A servo motor's rear ball bearing, 17 x 40 x 12 mm, must not move along the axis, because the encoder reads off the same shaft. Its outer ring rests on a shoulder at one end. Your part holds it at the other.

Zero is the ring's free face, which stands 0.03 to 0.15 mm out of the aluminium shield. The ring is solid from 40 mm down to about 34 mm across; inside that are the seal and the turning inner ring. The shield has a recess 57.6 mm across and three M3 threads on a 49 mm circle, at 110°, 225° and 345°, clockwise as seen from the brake. The brake begins 5 mm from zero, and screw heads of 1.65 mm have to fit in as well. The shaft's axial load is 98 N either way. The place is dry and reaches about 100 °C. We build 20,000 motors a year.

A flat ring is enough: the bearing stands proud of the shield, so the screws always pull the ring onto it and never bottom on the shield first. It is stamped from DC01 and zinc plated.

The bore is 34 mm. It covers the bearing's outer ring and stays clear of the inner one. The outside is 57 mm, which drops into the recess and leaves 2.3 mm of metal outside the 3.4 mm screw holes.

At 1.9 mm thick, with the 1.65 mm heads, it takes 3.55 of the 5 mm and leaves 1.45 mm to the brake. The load is light: 98 N is about 33 N a screw. The three holes follow the uneven angles of the threads, so the ring fits only one way up.

CAD program (FreeCAD, mm):

```python
"""Bearing retainer. Its face at z = 0 is toward the brake; the one at z = 1.9 lies on the bearing, at the brief's zero."""

import math
import FreeCAD as App
import Part
from FreeCAD import Vector

CLEARANCE = {3: 3.4, 4: 4.5, 5: 5.5}
RETAINER_D, RETAINER_BORE, RETAINER_T = 57, 34, 1.9
HUB_SCREW_PCD = 49
HUB_SCREW_ANGLES = (110, 225, 345)


def polar(radius, angle):
    return radius * math.cos(math.radians(angle)), radius * math.sin(math.radians(angle))


def on_circle(diameter, angles):
    return [polar(diameter / 2, angle) for angle in angles]


HUB_SCREWS = on_circle(HUB_SCREW_PCD, HUB_SCREW_ANGLES)

retainer = Part.makeCylinder(RETAINER_D / 2, RETAINER_T)
retainer = retainer.cut(Part.makeCylinder(RETAINER_BORE / 2, RETAINER_T))
for x, y in HUB_SCREWS:
    retainer = retainer.cut(Part.makeCylinder(CLEARANCE[3] / 2, RETAINER_T, Vector(x, y, 0)))

result = retainer
Part.show(result)
```
